- Holds a 4.6 kg battery, 160 wide, 240 long and 95 high, on the flat steel floor plate of a mobile robot.
- Datum: the middle of the battery, on the plate. x is across, y to the rear.
- Two separate straps, 30 mm wide, go over the battery at y -65 and +40 and hold its sides and top. Their 2 mm feet are screwed down at x ±95 into M5 threads in the plate.
- The battery comes in from the rear, up to 70 mm above the plate, and is then lowered.
- Posts fill x 95 to 115 on both sides, at y -135 to -115 and 75 to 95. Other units begin at y -148 and +138.
- Worst load: the robot is tilted while carried, and the battery's 45 N rests on one end.
- Dry, indoors. 30 a year.

The straps already hold the battery sideways and down, so the tray only has to stop it sliding lengthwise. One strip of 2 mm 5052 aluminium, laser cut and bent up at both ends, does that; this alloy takes the bends without cracking.

The strip is 160 mm wide like the battery, and its ends stand 30 mm high, low enough for the battery to pass over. Inside, the ends are 245 mm apart. The 2.5 mm left at each end is the bend's inner radius, so the battery lies flat instead of riding up in the corner. With 45 N near the top of one end, the bend sees about 45 × 28 / 107 = 12 MPa.

Four ears, 30 mm wide, reach out to x ±104 under the strap feet. The strap screws pass through their 5.5 mm holes and clamp strap and tray together, so the tray needs no screws of its own. The ears stay clear of the posts.

CAD program (OpenSCAD, mm):

```openscad
// Battery tray. Its ends are turned up; the straps hold the battery's sides.

$fn = 96;

LEFT = 1;
RIGHT = -1;
SIDES = [LEFT, RIGHT];

CLEAR_5 = 5.5;  // ISO 273 medium
SHEET = 2;
BEND_R = 2.5;
BATTERY_SIZE = [160, 240, 95];
BATTERY_Y = 25;
STRAPS_Y = [-40, 65];
STRAP_WIDTH = 30;
STRAP_SCREW_X = 95;

end = BATTERY_SIZE[1] / 2 + BEND_R + SHEET;
half = BATTERY_SIZE[0] / 2;
height = 30;
eps = 0.01;

// A rectangle [width, height, corner radius] about the origin.
module window(size) {
    offset(r = size[2])
        square([size[0] - 2 * size[2], size[1] - 2 * size[2]], center = true);
}

// A section in (y, z) up to top, with its lower corners round about the bends' centres.
module trough(radius, top) {
    y = end - SHEET - BEND_R;
    z = SHEET + BEND_R;
    hull() {
        for (side = SIDES)
            translate([side * y, z]) circle(r = radius);
        translate([-y - radius, z]) square([2 * (y + radius), top - z]);
    }
}

// The section of the bent strip.
module bent() {
    difference() {
        trough(BEND_R + SHEET, height);
        trough(BEND_R, height + eps);
    }
}

module tray() {
    difference() {
        union() {
            rotate([90, 0, 90])
                linear_extrude(height = 2 * half, center = true) bent();
            for (y = STRAPS_Y)
                translate([0, y - BATTERY_Y, 0])
                    linear_extrude(height = SHEET)
                        window([2 * STRAP_SCREW_X + 18, STRAP_WIDTH, 3]);
        }
        for (side = SIDES, y = STRAPS_Y)
            translate([side * STRAP_SCREW_X, y - BATTERY_Y, -eps])
                cylinder(d = CLEAR_5, h = SHEET + 2 * eps);
    }
}

tray();
```
